Please design the lid that closes the underside of a small vacuum pump. Inside it the pressure is 700 Pa at most; outside is room air at 5 to 40 °C.

Measure downward from the base's flat underside. The base has a round opening there, 63 mm across at its edge, and four M4 threads, 8 mm deep, on a 79 mm circle at 45°. A fixed flange 60 mm across hangs 3 mm out of the opening. Screw heads on it reach 6.5 mm, and a shaft end on the axis reaches 7 mm, turning at 69,000 rpm. Further out, four screw heads 7 mm across and 4 mm high sit on a 104 mm circle.

The lid may reach 29 mm down. Service removes it to change bearings and trim the balance, and a stored pump stands on it. We need 600 a year.

One atmosphere on a 62 mm opening is a light load. With a 5 mm floor, taken as a disc resting on its rim, the stress is 1.24 × 0.1 × 31² / 5² = 5 MPa. So 6061-T6 is ample, and a round lid is turned from bar.

It is 90 mm across, which leaves 3.5 mm to the screw heads outside, and 14 mm high. The hollow is 62 mm wide and 9 mm deep, so the spinning shaft end keeps 2 mm from the floor.

The seal is a 65 × 2 mm O-ring in a face groove 1.5 mm deep, squeezed 25%. It lies inside the screw circle, so the screw holes stay on the air side. The groove is polished and masked when the lid is anodised gold.

Four counterbores, 8 mm across and 5 mm deep, sink the 4 mm high M4 heads by 1 mm. The pump then stands on a flat face.

CAD program (CadQuery, mm):

```python
"""Cover. Z = 0 is the outer face, on which the pump stands; the face at Z = 14 meets the base's underside."""

import cadquery as cq

EDGE = 0.5  # usual chamfer
CLEAR = {2.5: 2.9, 3: 3.4, 4: 4.5, 5: 5.5}
COVER_D, COVER_H = 90, 14
HOLLOW_D = 62
COVER_PCD = 79
COVER_FLOOR = 5
COVER_SINK = (8, 5)
COVER_GROOVE = (65, 70.6, 1.5)

cover = (
    cq.Workplane("XY")
    .circle(COVER_D / 2)
    .extrude(COVER_H)
    .edges("%CIRCLE")
    .chamfer(EDGE)
    .faces(">Z")
    .workplane(origin=(0, 0, 0))
    .circle(HOLLOW_D / 2)
    .cutBlind(COVER_FLOOR - COVER_H)
    .faces(">Z")
    .workplane(origin=(0, 0, 0))
    .circle(COVER_GROOVE[1] / 2)
    .circle(COVER_GROOVE[0] / 2)
    .cutBlind(-COVER_GROOVE[2])
    .faces("<Z")
    .workplane(origin=(0, 0, 0))
    .polarArray(COVER_PCD / 2, 45, 360, 4)
    .cboreHole(CLEAR[4], COVER_SINK[0], COVER_SINK[1])
)

result = cover
```
